Inside a robotic hand's palm, circuit boards lie next to the open recess in which the thumb's base swings, and a wall must keep dust and fingers away from them; it carries no load, and 500 are needed a year. Take the thumb's swing axis as datum, with heights above the wrist face: the moving parts sweep 11.4 mm toward the little finger and 10.4 mm toward the back, and one corner comes to 13.1 mm sideways and 3.9 mm forward. When the thumb is also rolled about its own length, the corner of its fork comes to 14.7 mm sideways and 3.2 mm forward. Board edges lie 15 mm sideways at the back and 16.5 mm sideways at 2 to 3 mm forward, the back cover's inside is 11.6 mm behind the axis, the palm's floor 8 mm before it, but 12.2 mm at heights under 12 mm, and the recess opens between 14.2 and 37.4 mm high. The base wall ends 2.7 mm high and the boards begin at 3.2 mm; the drive that swings the thumb begins at 37.6 mm, with its back 8 mm behind the axis.

With no load and only 500 a year, a mould isn't worth its price, so the liner is printed in PA12. One bent wall, 0.9 mm thick, keeps fingers out, but not dust.

Its course follows the gap between thumb and boards. Beside the thumb its inner face stands 12.1 mm from the axis, 0.7 mm outside the swept 11.4 mm, and its outer face at 13 mm stays clear of the boards. Behind the thumb there is only 1.2 mm between moving parts and cover: a wall there would leave 0.3 mm for the gaps before and behind it together. A print in PA12 is good to about 0.3 mm, so such a wall could rub or jam. The cover is closed behind the thumb and needs no wall there: the liner runs straight back beside the thumb and ends 11.2 mm behind the axis, 0.4 mm short of the cover.

Toward the front the wall slants away from the axis, since the carrier's corner swings out there. The rolled fork's corner comes out further, and at the end of the swing it would cut 0.4 mm into a straight slant that began 12.1 mm sideways and 2 mm forward. So the inner face is led from 12.1 mm sideways and 2 mm behind the axis to 15.6 mm sideways and 4 mm forward, and from there to its foot, 21.4 mm sideways; that leaves 0.4 mm to the fork and 0.4 mm to the board. It ends on the palm's floor, where it is bonded from 12 mm height up; its lowest 2.6 mm hang over the deeper floor. While the bond sets, the thumb is held rolled at the end of its swing, with a 0.4 mm feeler between fork and wall, so that the liner's place doesn't use up these gaps.

The liner reaches from 9.4 to 36.8 mm in height, past the lower edge of the opening and nearly to the upper one. Dust still gets to the boards: 6.7 mm stay open between the liner and the base wall, and 0.4 mm between its rear edge and the cover, and above it a slot of 3.6 mm leads up between the swing drive and the cover. So the boards' designer is asked to give the boards beside the liner and the one on that drive a coat of acrylic lacquer, 0.05 mm thick, with their plugs masked, and also the chips and transistors that give their heat to thermal pads, before the palm is closed.

CAD program (FreeCAD, mm):

```python
"""Recess liner. Screens the boards from the thumb's recess.
x runs toward the thumb's side, y toward the back and z up from the wrist face; the thumb's swing axis stands at x = 18, y = 0."""

import FreeCAD as App
import Part
from FreeCAD import Vector

THUMB_X = 18  # opposition axis
CARRIER_TOP = (34.3, 36.8)
FLOOR_Y = -8
LINER_R, LINER_T, LINER_Y, LINER_Z = 12.1, 0.9, 11.2, 9.4  # its rear edge ends 0.4 short of the back cover


def wall(out):
    """The corners of a face that lies so far out from the liner's inner face; it bends to pass between the rolled fork and the power board."""
    x = THUMB_X - LINER_R - out
    return [
        Vector(-3.4 - 1.76 * out, FLOOR_Y, LINER_Z),
        Vector(2.4 - 0.75 * out, 0.7 * out - 4, LINER_Z),
        Vector(x, 0.27 * out + 2, LINER_Z),
        Vector(x, LINER_Y, LINER_Z),
    ]


corners = wall(LINER_T) + wall(0)[::-1]
profile = Part.Face(Part.makePolygon(corners + corners[:1]))
result = profile.extrude(Vector(0, 0, CARRIER_TOP[1] - LINER_Z))
Part.show(result)
```
